- Joins a servo motor to an actuator's bearing block, in line, around a shaft coupling. It is also the actuator's rear mounting.
- Datum: the motor's flange face, forward positive; x to the right seen from the front.
- Motor: 40 mm square, pilot 30 x 2.5 mm, two M4 screws at (-16.3, 16.3) and (16.3, -16.3), entering 7 mm.
- Block: 53 mm square, face at +50, pilot 37.96 x 3 mm, M4 threads at (±21, ±9), dowel 3 mm at (-8, -22.5).
- Inside: coupling of 25 mm from +12 to +42; its clamp screws face up at +17 (x -8.2) and +37 (x 8.2), heads 5.5 mm. Parts on the block reach back to +40, up to 37.6 mm in diameter.
- Cover on top: 36 x 38 x 2.5 mm, centred at +27.5, M2.5 screws on 27 x 28.
- Left side: M4 screw for a cable clip at +20, 3 mm below centre.
- M5 screws from the machine below; 1,500 N along the axis.
- 400 a year.

Motor and screw must line up, so the seats for both pilots are bored in line. I mill the housing from 6061-T6 bar to 53 mm square, flush with the block.

A 38 mm bore takes the block's pilot and clears the 37.6 mm parts on it. It stops 8 mm short of the motor, and that wall carries the 30 mm pilot seat. The motor's M4 threads lie outside the bore, so they can be 8.5 mm deep.

Four long M4 screws tie it to the block. A straight pull of 1,500 N puts 43 MPa on them; the machine's screws sit below the axis, which adds some on the lower two. They leave 1.6 mm of wall to the bore.

The window is 23 x 28 mm, so both clamp screws can pass. Around it a pocket 1.8 mm deep, 0.3 mm larger than the cover on each side, locates the cover.

Two M5 threads underneath, 30 mm apart and 8 mm deep, take the machine's screws. The left wall has the M4 thread for the clip.

The model, in FreeCAD:

```python
"""Coupling housing."""

import math
import FreeCAD as App
import Part
from FreeCAD import Vector

LEAD_IN = 0.5
EDGE = 0.3
POINT = 118  # drill point
PITCH = {2: 0.4, 2.5: 0.45, 3: 0.5, 4: 0.7, 5: 0.8, 6: 1, 8: 1.25, 12: 1.5}  # M12 is the fine thread
TAP_DRILL = {2.5: 2.05, 3: 2.5, 4: 3.3, 5: 4.2, 6: 5, 8: 6.8, 12: 10.5}
CLEAR = {2.5: 2.9, 3: 3.4, 4: 4.5, 6: 6.6, 8: 9}
COUNTERBORE = {4: 7.5, 6: 10.5, 8: 14}
RUN_OUT = 2.5  # pitches of drilled hole below a blind thread
DOWEL_D = 3
DOWEL_DEPTH = 4.5
DOWEL_DRILL = 2.8
DOWEL_DRILLED = 5.5
OUTER_DOWEL = (-8, -22.5)
SIDE, CORNER_R = 53, 4
FOOT_M, FOOT_DEPTH = 5, 8  # mounting holes in the underside
HOUSING_L = 50
HOUSING_BORE = 38
HOUSING_WALL = 8
HOUSING_M = 4
HOUSING_SINK = 8
HOUSING_SCREWS = [(x * 21, y * 9) for x, y in ((1, 1), (-1, 1), (-1, -1), (1, -1))]
HOUSING_FEET = [(-15, 0), (15, 0)]
CLIP_M, CLIP_Z, CLIP_UP = 4, 20, -3  # screw of the plug's clip, in the left wall
COVER_W, COVER_L, COVER_R, COVER_Z, COVER_GAP, COVER_PROUD = 36, 38, 3.5, 27.5, 0.3, 0.7
COVER_M = 2.5
COVER_SCREWS = [(x * 13.5, y * 14) for x, y in ((1, 1), (-1, 1), (-1, -1), (1, -1))]
COVER_T, COVER_TAP, WINDOW_W, WINDOW_L, WINDOW_R = 2.5, 7.5, 23, 28, 3.5
COVER_SEAT = COVER_T - COVER_PROUD
MOTOR_PILOT_D = 30
MOTOR_PCD = 46
MOTOR_M = 4
MOTOR_TAP = 8.5
MOTOR_BOLT = MOTOR_PCD / 2 * math.cos(math.radians(45))
MOTOR_SCREWS = [(-MOTOR_BOLT, MOTOR_BOLT), (MOTOR_BOLT, -MOTOR_BOLT)]

X, Y, Z = Vector(1, 0, 0), Vector(0, 1, 0), Vector(0, 0, 1)


def rounded_block(w, l, h, r):
    """A block standing on XY, centred on z, with rounded upright edges."""
    block = Part.makeBox(w, l, h, Vector(-w / 2, -l / 2, 0))
    return block.makeFillet(r, [e for e in block.Edges if e.BoundBox.ZLength > h / 2])


def bore(part, d, z0, z1):
    return part.cut(Part.makeCylinder(d / 2, z1 - z0, Vector(0, 0, z0)))


def rims(part, *circles):
    """The round edges of these (diameter, z)."""
    return [e for e in part.Edges if isinstance(e.Curve, Part.Circle)
            and any(abs(2 * e.Curve.Radius - d) < 0.005 and abs(e.Curve.Center.z - z) < 0.005
                    and abs(e.Curve.Axis.z) > 0.99 for d, z in circles)]


def ends(block):
    """The outlines of the two end faces."""
    return [e for e in block.Edges if e.BoundBox.ZLength < 1]


def point_length(d):
    return d / 2 / math.tan(math.radians(POINT / 2))


def drilled_depth(m, depth):
    return round(depth + RUN_OUT * PITCH[m], 1)


def blind(part, at, into, d, depth, drill, drilled):
    """Holes into a face: d to depth, then the pilot drill's length and point."""
    for p in at:
        hole = Part.makeCylinder(d / 2, depth, p, into)
        hole = hole.fuse(Part.makeCylinder(drill / 2, drilled - depth, p + into * depth, into))
        hole = hole.fuse(Part.makeCone(drill / 2, 0, point_length(drill), p + into * drilled, into))
        part = part.cut(hole)
    return part


def tapped(part, at, into, m, depth):
    return blind(part, at, into, m, depth, TAP_DRILL[m], drilled_depth(m, depth))


def top_pocket(part, w, l, r, depth):
    """A rounded pocket into the top, centred on the cover."""
    pocket = rounded_block(w, l, depth, r)
    pocket.Placement = App.Placement(Vector(0, SIDE / 2, COVER_Z), App.Rotation(X, 90))
    return part.cut(pocket)


housing = rounded_block(SIDE, SIDE, HOUSING_L, CORNER_R)
housing = housing.makeChamfer(EDGE, ends(housing))
housing = bore(housing, HOUSING_BORE, HOUSING_WALL, HOUSING_L)
housing = bore(housing, MOTOR_PILOT_D, 0, HOUSING_WALL)  # H7 for the pilot of a 40 mm servo motor
housing = housing.makeChamfer(LEAD_IN, rims(housing, (HOUSING_BORE, HOUSING_L), (MOTOR_PILOT_D, 0)))
for x, y in HOUSING_SCREWS:
    housing = housing.cut(Part.makeCylinder(CLEAR[HOUSING_M] / 2, HOUSING_L, Vector(x, y, 0)))
    housing = housing.cut(Part.makeCylinder(COUNTERBORE[HOUSING_M] / 2, HOUSING_SINK, Vector(x, y, 0)))
housing = tapped(housing, [Vector(x, y, 0) for x, y in MOTOR_SCREWS], Z, MOTOR_M, MOTOR_TAP)
housing = blind(housing, [Vector(*OUTER_DOWEL, HOUSING_L)], -Z, DOWEL_D, DOWEL_DEPTH, DOWEL_DRILL, DOWEL_DRILLED)
housing = top_pocket(housing, COVER_W + 2 * COVER_GAP, COVER_L + 2 * COVER_GAP, COVER_R + COVER_GAP, COVER_SEAT)
housing = top_pocket(housing, WINDOW_W, WINDOW_L, WINDOW_R, SIDE / 2)  # window over the coupling's clamp screws
housing = tapped(housing, [Vector(x, SIDE / 2 - COVER_SEAT, COVER_Z + z) for x, z in COVER_SCREWS], -Y, COVER_M, COVER_TAP)
housing = tapped(housing, [Vector(x, -SIDE / 2, COVER_Z + z) for x, z in HOUSING_FEET], Y, FOOT_M, FOOT_DEPTH)
housing = housing.cut(Part.makeCylinder(CLIP_M / 2, SIDE / 4, Vector(-SIDE / 2, CLIP_UP, CLIP_Z), X))

result = housing
Part.show(result)
```
